A small gear doubles the stroke of a telescopic arm: it rolls along a fixed rack and pushes a second, sliding rack on its opposite side.

- Racks: stainless steel, module 0.8, 20°, 4 mm wide, their pitch lines 25.6 mm apart.
- The gear turns on a ball bearing of 3 × 10 × 4 mm, whose inner ring is screwed to the moving shuttle. The gear has to stay on the outer ring without further parts.
- Room: the shuttle's side lies 0.5 mm from the racks' near side. A cable post stands 15 mm from the axis.
- Speed: the shuttle moves at 333 mm/s.
- Load: 50 N on the teeth at each rack, when a hand pushes the arm against its end stop.
- Play in the mesh shows at the gripper, so the gear must run true.
- Yearly need: 200.

Pitch lines 25.6 mm apart and module 0.8 call for 32 teeth. The tips then reach 13.6 mm from the axis and pass the cable post by 1.4 mm.

The gear is a plain disc without a hub, 4 mm wide like the racks and the bearing, so it keeps the 0.5 mm gap to the shuttle. The bore is 9.99 mm, a light press fit on the 10 mm outer ring. It holds the gear without a clip and leaves no play between gear and bearing.

Brass runs well against stainless racks, where stainless on stainless could gall. It also turns and hobs cleanly. The blank is turned with its bore, and the teeth are then hobbed true to it.

The teeth are strong enough: 50 / (4 × 0.8 × 0.365) gives about 43 MPa. At 333 mm/s the gear turns at only 333 / (2π × 12.8) × 60 = 250 rpm, which is easy for the bearing.

CAD program (build123d, mm):

```python
"""Reach pinion."""

import math
from build123d import *

GEAR_M = 1.5
RACK_M = 0.8
REACH_TEETH = 32
RACK = (4, 306, 4.3)
PINION_BORE = 9.99
JAW_M = 0.5
THINNED = {GEAR_M: 0.02, RACK_M: 0.01, JAW_M: 0.04}  # of each module's teeth, for backlash
CUT = Mode.SUBTRACT
DOWN = (Align.CENTER, Align.CENTER, Align.MAX)
WAYS = {"+X": (0, 90, 0), "-X": (0, -90, 0), "+Y": (-90, 0, 0), "-Y": (90, 0, 0), "+Z": (0, 0, 0), "-Z": (180, 0, 0)}


def facing(way, level, points):
    """Places on a face that looks that way; points give the other two coordinates."""
    k = "XYZ".index(way[1])
    return [Location((*p[:k], level, *p[k:]), WAYS[way]) for p in points]


def polar(r, angle):
    return r * math.cos(math.radians(angle)), r * math.sin(math.radians(angle))


def disc(d, zs, mode=Mode.ADD, at=(0, 0)):
    with Locations((*at, sum(zs) / 2)):
        Cylinder(d / 2, abs(zs[1] - zs[0]), mode=mode)


def holes(places, d, depth, bore=None, sink=0):
    """Holes into the face at places; bore: a counterbore's diameter and depth; sink: a countersink's diameter."""
    with Locations(*places):
        Cylinder(d / 2, depth, align=DOWN, mode=CUT)
        if bore:
            Cylinder(bore[0] / 2, bore[1], align=DOWN, mode=CUT)
        if sink:
            Cone(0, sink / 2, sink / 2, align=DOWN, mode=CUT)


def gear_outline(module, teeth):
    """Involute teeth of 20 degrees, the first on +x."""
    pitch = module * teeth / 2
    base, root, tip = pitch * math.cos(math.radians(20)), pitch - 1.25 * module, pitch + module
    involute = lambda r: math.tan(math.acos(min(base / r, 1))) - math.acos(min(base / r, 1))
    flank = lambda r, side: polar(r, side * math.degrees((math.pi / 2 - THINNED[module] / module) / teeth + involute(pitch) - involute(r)))
    start = max(base, root - 0.1)
    with BuildSketch() as tooth:
        with BuildLine():
            for side in (-1, 1):
                ThreePointArc(flank(start, side), flank((start + tip) / 2, side), flank(tip, side))
            ThreePointArc(flank(tip, -1), (tip, 0), flank(tip, 1))
            Polyline(flank(start, -1), flank(root - 0.2, -1) if start == base else (root - 0.2, 0), *[flank(root - 0.2, 1)] * (start == base), flank(start, 1))
        make_face()
    with BuildSketch() as outline:
        Circle(root)
        with PolarLocations(0, teeth):
            add(tooth.sketch)
    return outline.sketch


module = RACK_M
teeth = REACH_TEETH
width = RACK[0]
bore = PINION_BORE
hub = None
hole = None

with BuildPart() as gear:
    extrude(gear_outline(module, teeth), width)
    if hub:
        disc(hub[0], (-hub[1], 0))
        holes(facing("+X", hub[0] / 2, [(0, -hub[1] / 2)]), *hole)
    disc(bore, (-width, width), CUT)

result = gear.part
```
